- Holds two batteries down in a mower that works on steep banks and may roll right over.
- The batteries stand side by side on a tray, 367 mm wide together and 181 mm deep, with level tops at the same height. They weigh 14 kg in all.
- Two upright M6 rods, 404 mm apart, pass the ends of the pair. Lock nuts on top pull the strap down; their spanner size is 10 mm.
- The strap crosses 31 mm in front of the batteries' middle. The terminals stand 65 mm behind the middle.
- Load: twice the batteries' weight, 275 N, with the machine upside down.
- Under a cover, but damp and shaken. 500 a year.

Upside down, the batteries tip about their front edge. The strap can roll under its nuts until it bears in line with the rods, 59.5 mm behind that edge, so it takes 275 × 90.5 / 59.5 = 418 N. Spread evenly between the rods, that is 418 × 0.404 / 8 = 21.1 N·m. A flat strip 34 mm wide and 1.52 mm thick has a section modulus of only 13 mm³ and would fold up at 1,600 MPa.

Turning both long edges up by 14 mm would raise the modulus to about 150 mm³ and bring the stress to some 141 MPa. The softest DC01 begins to yield at about 140 MPa, so the doubled load would leave no margin. The edges are therefore turned up by 16 mm: that gives about 197 mm³ and 107 MPa, and there is room for it above the strap. So the strap is a shallow channel, laser-cut from DC01 sheet and folded twice.

The flanges point up, which leaves a smooth face 28 mm wide on the battery cases. The lock nuts sit between them, with 31 mm of width for a socket. The strap is 428 mm long, 12 mm past each rod, with 6.6 mm holes. The flange ends slope back, but that alone would leave sharp top corners of 107°, and cables pass close by. So these corners are rounded by 3 mm in the blank, and all edges are deburred.

The model, in build123d:

```python
"""Battery strap."""

import math
from functools import cache
from build123d import *

SKIN = 1.52
SEAM = 0.4  # gap at a seam of a folded piece; its weld is left out
CLEAR = {3: 3.4, 5: 5.5, 6: 6.6, 8: 9, 10: 11, 12: 13, 20: 20.5}  # clearance holes
STRAP_RODS = (-202, 202)
Y = Vector(0, 1, 0)
Z = Vector(0, 0, 1)


def at(point, up=Z, along=None):
    return Location(Plane(origin=point, z_dir=up) if along is None else Plane(origin=point, x_dir=along, z_dir=up))


def pierce(d, *places, depth=12):
    """Round holes in the open part, each along the z of its place."""
    with Locations(*places):
        Cylinder(d / 2, depth, mode=Mode.SUBTRACT)


def folded(t, out, *facets, r=None, first_r=None):
    """A folded sheet of thickness t from the corners of its outer facets. The first faces the way of out; each later one is bent
    from the first facet before it with which it shares an edge, at inside radius r (first_r for the first bend). Other shared edges are open seams."""
    r, rings, hinges = r or t, [[Vector(p) for p in facet] for facet in facets], []
    radius = lambda j, k: first_r if first_r and j + k == 1 else r
    sides = lambda ring: list(zip(ring, ring[1:] + ring[:1]))
    has = lambda ring, a, b: any((a - p).length + (b - q).length < 1e-4 for p, q in sides(ring))
    facing = lambda ring: sum((p.cross(q) for p, q in sides(ring)), Vector()).normalized()
    if facing(rings[0]).dot(out) < 0:
        rings[0].reverse()
    for k, ring in enumerate(rings[1:], 1):
        j, a, b = next((j, a, b) for j in range(k) for a, b in sides(rings[j]) if has(ring, a, b) or has(ring, b, a))
        if has(ring, a, b):
            ring.reverse()
        hinges.append((j, k, a, b))
    normals, faces, backs = [facing(ring) for ring in rings], [], {}
    for k, (ring, n) in enumerate(zip(rings, normals)):
        face = Face(Wire.make_polygon(ring))
        for i, (a, b) in enumerate(sides(ring)):
            for j in [j for j in range(len(rings)) if has(rings[j], b, a)]:
                way = (b - a).normalized()
                inward, half = n.cross(way), math.tan(math.radians(n.get_angle(normals[j]) / 2))
                convex = normals[j].dot(inward) < 0
                back = backs[k, j] = (radius(j, k) + t * convex) * half if any({j, k} == set(h[:2]) for h in hinges) else t * convex * half + SEAM / 2
                past = []  # the set-back runs out at a corner, and ends in a relief where the edge goes on
                for end, onward, sign in ((a, ring[i - 1] - a, -1), (b, ring[(i + 2) % len(ring)] - b, 1)):
                    rise = onward.dot(inward)
                    past.append(end + way * sign * (max(back * onward.dot(way) * sign / rise, 0) + 0.01 if rise > 0.01 else 1.5 * t))
                face -= Face(Wire.make_polygon([past[0] - inward, past[1] - inward, past[1] + inward * back, past[0] + inward * back]))
        faces.append(face.faces().sort_by(SortBy.AREA)[-1])
    solids = [Solid.extrude(face, -n * t) for face, n in zip(faces, normals)]
    for j, k, a, b in hinges:
        way, n, back = (b - a).normalized(), normals[j], backs[j, k]
        inward = n.cross(way)
        spans = [[(Vector(v) - a).dot(way) for v in faces[i].vertices() if abs((Vector(v) - a).dot(w) - back) < 1e-3] for i, w in ((j, inward), (k, -normals[k].cross(way)))]
        relief = [t * (sum((end - p).length < 1e-4 for h in hinges for p in h[2:]) > 1) for end in (a, b)]
        p, q = (a + inward * back + way * u for u in (max(map(min, spans)) + relief[0], min(map(max, spans)) - relief[1]))
        centre = p - n * (radius(j, k) + t) if normals[k].dot(inward) < 0 else p + n * radius(j, k)
        solids.append(Solid.revolve(Face(Wire.make_polygon([p, q, q - n * t, p - n * t])), n.get_angle(normals[k]), Axis(centre, n.cross(normals[k]))))
    return solids[0].fuse(*solids[1:], tol=1e-4)


def flange(a, b, way, taper=0):
    """The corners of a flange that leaves the edge a to b along way."""
    along = (b - a).normalized() * taper
    return [a, b, b + way - along, a + way + along]


@cache
def make_battery_strap():
    ends = [Vector(STRAP_RODS[0] - 12, 0, 0), Vector(STRAP_RODS[1] + 12, 0, 0)]
    near, far = ([p + Y * s * 17 for p in ends] for s in (-1, 1))
    with BuildPart() as strap:
        add(folded(SKIN, -Z, [*near, *reversed(far)], flange(*near, Z * 16, 5), flange(*far, Z * 16, 5)))
        fillet(strap.edges().filter_by(Axis.Y).group_by(Axis.Z)[-1], 3)  # cables pass close by these corners
        pierce(CLEAR[6], *[at((x, 0, 0)) for x in STRAP_RODS])
    return strap.part


result = make_battery_strap()
```
